Under a conveyor's bed, three idle rollers bend the belt on its way to and from the drive drum. Design the turning shell that serves in all three places.

- Belt: 400 mm wide, 42 m/min in both directions. Its flat carrying face touches the roller; the V-guide is on the other face.
- The roller's axis lies 30 mm from that face.
- Two sealed ball bearings, 20 × 47 × 14 mm, have their inner faces 187 mm from the roller's middle. Their inner rings stand on an axle that is 25 mm thick between them.
- In the narrowest place, the shell turns between rails 410 mm apart.
- Worst load: the belt doubles back round one roller at 1,330 N a strand, 2,660 N in all.
- Dry air with cardboard dust.
- 900 a year.

I looked for a tube that takes the bearings directly, so that no hubs are needed. A 60 × 10 mm steel tube does: its 40 mm bore leaves a 3.5 mm shoulder behind a 47 mm bearing. It is turned and zinc-plated.

- **Seats:** 46.99 mm, so that the turning outer rings are pressed in and can't creep. They are 16 mm deep, which leaves each bearing 2 mm inside the end. A lead-in starts the ring straight.
- **Strength:** the seats decide the wall, not the load. With bearings 388 mm apart, the belt bends the tube by 1,330 N × (194 − 100) mm = 125 N m. That is 7 MPa in the full section.
- **Length:** 406 mm, which gives the belt 3 mm to spare on each side and leaves 2 mm to each rail.
- **Outside:** a plain 60 mm cylinder. It needs no groove, since the V-guide is on the belt's other face.

The part in build123d (millimetres):

```python
"""Snub tube."""

from functools import cache
from build123d import *

FACE_W, CROWN_FLAT = 406, 160
BEARING_D = 47
BEARING_Y = 187
LEAD_IN = 0.5
RING_PRESS = 0.01
SNUB_D = 60
SNUB_BORE = 40


def outline(points, plane=Plane.XZ, radius=0):
    """A closed outline. radius rounds all its corners; a third number in a point rounds that one."""
    with BuildSketch(plane) as sketch:
        with BuildLine():
            Polyline(*(point[:2] for point in points), close=True)
        make_face()
        if radius:
            fillet(sketch.vertices(), radius)
        for u, v, corner in (point for point in points if len(point) == 3):
            fillet(sketch.vertices().sort_by_distance((u, v))[0], corner)
    return sketch.sketch


def both_ends(half):
    """A turned profile (r, z) that is the same at both ends."""
    return [*half, *((r, -z, *corner) for r, z, *corner in reversed(half))]


def crown(d, end_d, end=FACE_W / 2):
    return [(end_d / 2 - LEAD_IN, end), (end_d / 2, end - LEAD_IN), (d / 2, CROWN_FLAT / 2)]


def seat(d, bore, mouth, floor):
    """A counterbore with a lead-in, and a shoulder to press against."""
    return [(d / 2 + LEAD_IN, mouth), (d / 2, mouth - 2 * LEAD_IN), (d / 2, floor), (bore / 2, floor)]


SNUB_TUBE = crown(SNUB_D, SNUB_D), seat(BEARING_D - RING_PRESS, SNUB_BORE, FACE_W / 2, BEARING_Y)  # housing seat 6204


def seated_tube(outside, inside):
    with BuildPart() as part:
        revolve(outline(both_ends([*reversed(outside), *inside])), Axis.Z)
    return part.part


@cache
def make_snub_tube():
    return seated_tube(*SNUB_TUBE)


result = make_snub_tube()
```
